Each arm of the toy robot needs a pivot that joins it to the trunk, lets it swing endlessly and stops it every 30°. There are two arms, so 120,000 a year.

Measure inward from the arm's flat inner face. The arm is hollow, with three 1.2 mm ribs crossing on the axis at 60° and a 5.2 mm boss in the middle, all flush with that face. Two spars along the arm, also flush, leave 10.8 mm between them, centred on the axis. The boss has a hole for a 2.6 mm thread-forming screw, 9.6 mm deep. The trunk offers two walls with a split bore of 10.3 mm, from 0.5 to 2.4 mm and from 4.3 to about 6 mm. Behind them a spring leaf, centred at 9.6 mm, presses on the pivot; its pawl has a 0.6 mm tip radius and stands 7.6 mm from the axis when free.

The arm may be pulled with 90 N at 55 mm from the axis. An assembler must not be able to fit it wrongly.

One nylon moulding does three jobs. A 10 mm journal runs in both walls, so a sideways pull on the arm meets two bearings. Behind them a 17 mm flange keeps the arm captive, and its rim has twelve notches, 30° apart, for the pawl. Nylon wears well there.

The journal reaches 3 mm into the arm, where six slots of 1.4 mm straddle the ribs and a bore clears the boss. The ribs carry the turning, not the screw. With two notches to each slot, all six ways of fitting it give the same stops.

The pull makes 90 × 55 = 5 N m, which levers at the screw. Its head therefore bears on a floor 3.2 mm thick, and a 12 mm screw still reaches 8.8 mm into the arm. Less its 2.1 mm point and the hole's 0.5 mm lead-in, about 6.2 mm of full thread holds. This joint must be tested. The flange is hollowed from behind to keep its walls even.

The part in CadQuery (millimetres):

```python
"""Shoulder pivot. Journal, captive flange and click wheel in one; six slots key it on the ribs of the arm, whose inner face is z = 0. Z grows into the arm, so depths inward, toward the trunk, are negative."""

from math import cos, radians, tan
import cadquery as cq

WALL = 1.9
RIB_DRAFT = 0.7  # degrees, on slots and bores
FIT = 0.1  # the play on the radius of a fixed seat
CLEAR_D = 2.9
BOSS_D = 5.2
WELL_D = 5.6
PAWL_R = 0.6
CLICK_LIFT = 0.45  # the pawl rises so far out of a notch
ARM_RIBS = 3
ARM_RIB_T = 1.2
PIVOT_R, PIVOT_WHEEL_R, PIVOT_WHEEL, PIVOT_KEY = 5, 8.5, (-11.4, -6.35), 3
PIVOT_FLOOR = 3.2  # under the head of the arm's screw
PIVOT_TEETH = 4 * ARM_RIBS
PIVOT_FLANK = 45
KEYS = [90 + k * 180 / ARM_RIBS for k in range(ARM_RIBS)]  # the arm's three crossing ribs; the first runs along the arm


def post(r, length):
    """A boss or core pin with its tip on z = 0, growing toward its root at z = length."""
    return cq.Workplane(obj=cq.Solid.makeCone(r, r + length * tan(radians(RIB_DRAFT)), length))


def rib(width, thickness, length):
    """A rib with its top on z = 0, growing toward its root at z = length."""
    grow = 2 * length * tan(radians(RIB_DRAFT))
    return (
        cq.Workplane("XY")
        .rect(width, thickness)
        .workplane(offset=length)
        .rect(width + grow, thickness + grow)
        .loft(combine=True)
    )


def click_wheel(r, count, flank, height):
    """A click wheel on z = 0: V notches whose flanks fall from the rim at this angle, one of them on the y axis."""
    root = r - CLICK_LIFT - PAWL_R * (1 / cos(radians(flank)) - 1)
    spread = 1 / tan(radians(flank))
    notch = (
        cq.Workplane("XY")
        .polyline([(0, 0), (0.8, -0.8 * spread), (0.8, 0.8 * spread)])
        .close()
        .extrude(height)
        .val()
    )
    notches = cq.Workplane("XY").polarArray(root, 90, 360, count).eachpoint(lambda loc: notch.moved(loc))
    return cq.Workplane("XY").circle(r).extrude(height).cut(notches).edges("|Z").fillet(0.35)


low, high = PIVOT_WHEEL
journal = (
    cq.Workplane(obj=cq.Solid.makeCone(PIVOT_R, PIVOT_R - 0.11, PIVOT_KEY - high))
    .translate((0, 0, high))
    .faces(">Z")
    .edges()
    .chamfer(0.4)
)
wheel = click_wheel(PIVOT_WHEEL_R, PIVOT_TEETH, PIVOT_FLANK, high - low).translate((0, 0, low))
part = journal.union(wheel).cut(post(BOSS_D / 2 + FIT, PIVOT_KEY + 1))
for angle in KEYS:
    part = part.cut(rib(4 * PIVOT_R, ARM_RIB_T + 2 * FIT, PIVOT_KEY + 1).rotate((0, 0, 0), (0, 0, 1), angle))

# A screw's well and clearance hole, and the hollow of the wheel
well = post(WELL_D / 2, -low).rotate((0, 0, 0), (1, 0, 0), 180).translate((0, 0, -PIVOT_FLOOR))
hollow = post(PIVOT_WHEEL_R - 2.3, high - low).rotate((0, 0, 0), (1, 0, 0), 180).translate((0, 0, high - WALL))
clearance = cq.Workplane("XY", origin=(0, 0, -PIVOT_FLOOR - 1)).circle(CLEAR_D / 2).extrude(PIVOT_FLOOR + 2)

result = part.cut(well).cut(clearance).cut(hollow)
```
